Each wingtip of a tilt-rotor aircraft carries a motor nacelle that swings through 90° on a cross shaft. Its housing is split lengthwise through the rotor's axis. This is the half next to the wing, for the left side.

Datum: the point where shaft and rotor axis cross. z runs toward the propeller, x toward the belly, and depth from the split toward the wing.

- Outer shape: z −116 to 50, up to 23 deep, belly at x 28.
- Shaft: 8 mm. The wingtip's 12 mm bearing flange faces the nacelle at depth 24; this half must locate the shaft endwise against it.
- Motor bracket: flat face at depth 16.3, screw pilots at x ±6, z 11.
- Other half: screw posts at (x, z) = (−20, 28), (−19, −32), (9, −85), each with a 4.2 mm spigot 1 mm past the split.
- Speed controller: 14 × 5 × 30 mm, centred at z −43, back at depth 15. It needs cooling air.
- Air scoop on the belly: one screw at z −27, seat at x 27.4.

The wing section reaches about 12 mm above and below the shaft. 2,000 a year.

Thrust goes through the motor bracket, so this half is only a fairing and a carrier for small things. I injection-mould it in PA6 with a 0.8 mm wall, parted on the split.

- **End location.** A 12 mm boss round the shaft ends at depth 23.8, which leaves 0.2 mm to the bearing flange. Its 8.3 mm hole clears the shaft.
- **Joining the halves.** Three sunk wells take the screws from the wing's side. They lie above and below the wing section, so a driver reaches them with the nacelle upright. Shallow sockets take the other half's spigots and line up the seam.
- **Bracket.** Two more wells bear on its face with 1.5 mm floors.
- **Cooling.** Both ends are open, and half of a 16 × 45 mm vent is cut in the belly. Two ribs, 1.1 mm thick at the wall, hold the controller off it. They run lengthwise, 30 mm long at x ±5, because ribs across its full 14 mm width would dam the air that flows along the nacelle behind it.
- **Scoop.** A lug stands in the vent and crosses the split by 2.5 mm, so that its screw sits on the centre line. Its pilot is drilled, which saves a slide. The core forms the lug's two sides and inner face, and would lock on each by 0.16 mm if they thinned by 0.6° from the split down to the wall. So these three faces lean the other way: the lug is 5 mm wide at the split and 5.3 mm at the wall, 15 mm down.

CAD program (CadQuery, mm):

```python
"""Left nacelle inner."""

from math import copysign, cos, hypot, pi, radians, sin, tan
import cadquery as cq

DRAFT = 0.6  # bosses, ribs and cores of the injection mouldings
SKIN_DRAFT = 1.5
NACELLE_OUT = 25  # from a wing's tip to its rotor's axis
FULLNESS = 2.6  # of the sections: 2 is an ellipse
SHAFT_D = 8
SPAR_D = 12
BUSH_FLANGE = 1
END_PLAY = 0.2  # the nacelles locate their shaft between the tip bushes
NACELLE = [
    (-116, -10, 11, 6), (-93, -17.5, 19, 12), (-68, -24, 25.5, 17), (-48, -28, 28, 20.5), (-23, -31, 28, 23),
    (2, -30.5, 27, 23), (22, -28, 25.5, 22.5), (38, -25, 23, 21), (45, -22.5, 21, 19.5), (48, -20, 19, 17.5), (50, -16, 15.5, 14.5),
]
SHELL_WALL = 0.8
SHELL_SCREWS = ((-20, 28), (-19, -32), (9, -85))  # x, z; on the wing's side
CHEEK_SCREWS_X, CHEEK_SCREWS_Z, SPIGOT_D = 6, 11, 4.2
VENT_Z, VENT_HALF = (-50, -5), 8  # under the scoop
LUG_X, LUG_Z, LUG_W = (22, 27.4), -27, 5  # stands in the vent and takes the scoop's screw
CARRIER_Z = 21
CHEEK_Y = 16.4
ESC_SIZE, ESC_Y, ESC_Z = (14, 5, 30), 15, -43


def lean(depth, angle=DRAFT):
    """What a drafted wall loses over a depth."""
    return depth * tan(radians(angle))


def section(z, low, high, half, slope, mid):
    """Half a superellipse across Z, from low to high in X and from mid to -half in Y; its flanks lean by slope, the draft."""
    centre, radius, wide = (low + high) / 2, (high - low) / 2, -half - mid
    lost = min(slope * abs(wide), 0.6 * radius)
    turns = [k * pi / 400 for k in range(401)]
    rise = [abs(sin(t)) ** (2 / FULLNESS) if 0 < k < 400 else 0 for k, t in enumerate(turns)]
    fine = [
        cq.Vector(centre + (radius - lost * r) * copysign(abs(cos(t)) ** (2 / FULLNESS), cos(t)), mid + wide * r, z)
        for t, r in zip(turns, rise)
    ]
    run = [0]
    for a, b in zip(fine, fine[1:]):
        run.append(run[-1] + (b - a).Length)
    points = [fine[0]]
    for k in range(1, 12):
        s = run[-1] * k / 12
        i = sum(r <= s for r in run) - 1
        points.append(fine[i] + (fine[i + 1] - fine[i]) * ((s - run[i]) / (run[i + 1] - run[i])))
    points.append(fine[-1])
    ways = [cq.Vector(-lost, way * wide, 0).normalized() * (run[-1] / 12) for way in (1, -1)]
    curve = cq.Edge.makeSpline(points, tangents=ways, parameters=list(range(13)), scale=False)
    seam = cq.Edge.makeLine(cq.Vector(low, mid, z), cq.Vector(high, mid, z))
    return cq.Wire.assembleEdges([curve, seam])


def even(rows, count):
    """Rows at even steps, on curves that pass through the given ones and never overshoot them."""
    steps = [hypot(b[0] - a[0], max(abs(v - u) for u, v in zip(a[1:], b[1:]))) for a, b in zip(rows, rows[1:])]
    rates = [[(v - u) / h for u, v in zip(a, b)] for a, b, h in zip(rows, rows[1:], steps)]
    slopes = [rates[0], *([2 * p * q / (p + q) if p * q > 0 else 0 for p, q in zip(a, b)] for a, b in zip(rates, rates[1:])), rates[-1]]
    out = []
    for i in range(count):
        s, k = i * sum(steps) / (count - 1), 0
        while k < len(steps) - 1 and s > steps[k]:
            s, k = s - steps[k], k + 1
        t, h = s / steps[k], steps[k]
        out.append([(1 + 2 * t) * (1 - t) ** 2 * a + t * (1 - t) ** 2 * h * p + t * t * (3 - 2 * t) * b + t * t * (t - 1) * h * q
                    for a, b, p, q in zip(rows[k], rows[k + 1], slopes[k], slopes[k + 1])])
    return out


def body(rows, count, wall=0):
    """The -Y half of a smooth solid through rows, or with wall the room inside it, which runs 1 past its ends and the seam."""
    rows = even(rows, count)
    near = [(rows[max(k - 1, 0)], rows[min(k + 1, count - 1)]) for k in range(count)]
    steep = [[hypot(1, (b[i] - a[i]) / (b[0] - a[0])) for i in (1, 2, 3)] for a, b in near]
    if wall:
        rows = [[z, low + wall * s[0], high - wall * s[1], half - wall * s[2]] for (z, low, high, half), s in zip(rows, steep)]
        rows[0][0] -= 1
        rows[-1][0] += 1
    mid = 1 if wall else 0
    wires = [section(*row, lean(max(s[:2]), SKIN_DRAFT), mid) for row, s in zip(rows, steep)]
    return cq.Workplane(obj=cq.Solid.makeLoft(wires))


def post(x, z, start, end, wide):
    """A drafted round along Y, of diameter wide at start."""
    length = abs(end - start)
    plane = cq.Plane(origin=(x, start, z), xDir=(0.6, 0, 0.8), normal=(0, copysign(1, end - start), 0))
    return cq.Workplane(obj=cq.Solid.makeCone(wide / 2, wide / 2 - lean(length), length).moved(cq.Location(plane)))


CHEEK_FACE = CHEEK_Y - lean(CARRIER_Z - CHEEK_SCREWS_Z - 3)  # where the inner shell bears on the carrier


def scoop_lug(start, end):
    """Its sides and inner face widen from its tip to the wall, as the core draws; its outer face is drafted both ways from the seam."""
    wires = []
    for depth in (start, 0, end):
        inside, outside, half = LUG_X[0] - lean(depth), LUG_X[1] - lean(abs(depth)), LUG_W / 2 + lean(depth)
        corners = [(inside, -half), (outside, -half), (outside, half), (inside, half)]
        wires.append(cq.Wire.makePolygon([cq.Vector(x, -depth, LUG_Z + z) for x, z in corners], close=True))
    return cq.Workplane(obj=cq.Solid.makeLoft(wires, True)).clean()


def shell_form():
    """The half from outside, with the screws' wells, and a boss round the shaft that runs on the tip bush."""
    tail, nose = NACELLE[0][0] + 0.5, NACELLE[-1][0] - 0.5
    ends = (  # drafts both open ends
        cq.Workplane("YZ")
        .polyline([(1, tail), (-30, tail + lean(31, 1)), (-30, nose - lean(31, 1)), (1, nose)])
        .close()
        .extrude(50, both=True)
    )
    form = (
        body(NACELLE, 36)
        .intersect(ends)
        .union(post(0, 0, -20, -(NACELLE_OUT - BUSH_FLANGE - END_PLAY), SPAR_D))
        .cut(cq.Workplane("XZ", origin=(0, -16, 0)).circle(SHAFT_D / 2 + 0.15).extrude(10))
    )
    for x, z in SHELL_SCREWS:
        form = form.cut(post(x, z, -25, -2.4, 5.1))
    for x in (-CHEEK_SCREWS_X, CHEEK_SCREWS_X):
        form = form.cut(post(x, CHEEK_SCREWS_Z, -25, -(CHEEK_FACE + 1.5), 4.9))
    return form.union(scoop_lug(-LUG_W / 2, 2))


def shell_hollow():
    """The room less its bosses and ribs, with their holes and the vent under the scoop."""
    hollow = body(NACELLE, 36, SHELL_WALL)
    for x, z in SHELL_SCREWS:
        hollow = (
            hollow.cut(post(x, z, -25, 0, 7.1))
            .union(post(x, z, 0.5, -1, SPIGOT_D + 0.25))  # takes the outer shell's spigot
            .union(post(x, z, 0, -2.4, 2.5))
        )
    for x in (-CHEEK_SCREWS_X, CHEEK_SCREWS_X):
        hollow = hollow.cut(post(x, CHEEK_SCREWS_Z, -25, -CHEEK_FACE, 6.9)).union(
            post(x, CHEEK_SCREWS_Z, -(CHEEK_FACE - 1), -(CHEEK_FACE + 1.5), 2.5)
        )
    ribs = (  # two ribs carry the speed controller, lengthwise so that air passes behind it
        cq.Workplane(cq.Plane(origin=(0, -25, 0), xDir=(1, 0, 0), normal=(0, 1, 0)))
        .pushPoints([(-5, -ESC_Z), (5, -ESC_Z)])
        .rect(1.2, ESC_SIZE[2])
        .extrude(25 - ESC_Y, taper=DRAFT)
    )
    vent = (
        cq.Workplane("XZ", origin=(0, 0.5, 0))
        .center(26, sum(VENT_Z) / 2)
        .rect(12, VENT_Z[1] - VENT_Z[0])
        .extrude(VENT_HALF + 0.5, taper=3)
    )
    return hollow.cut(ribs).union(vent).cut(scoop_lug(-5, 19))


# the lug's pilot is drilled
pilot = (
    cq.Workplane("YZ", origin=(sum(LUG_X) / 2, 0, LUG_Z))
    .circle(0.85)
    .extrude((LUG_X[1] - LUG_X[0] + 1) / 2, both=True)
)

result = shell_form().cut(shell_hollow()).cut(pilot)
```
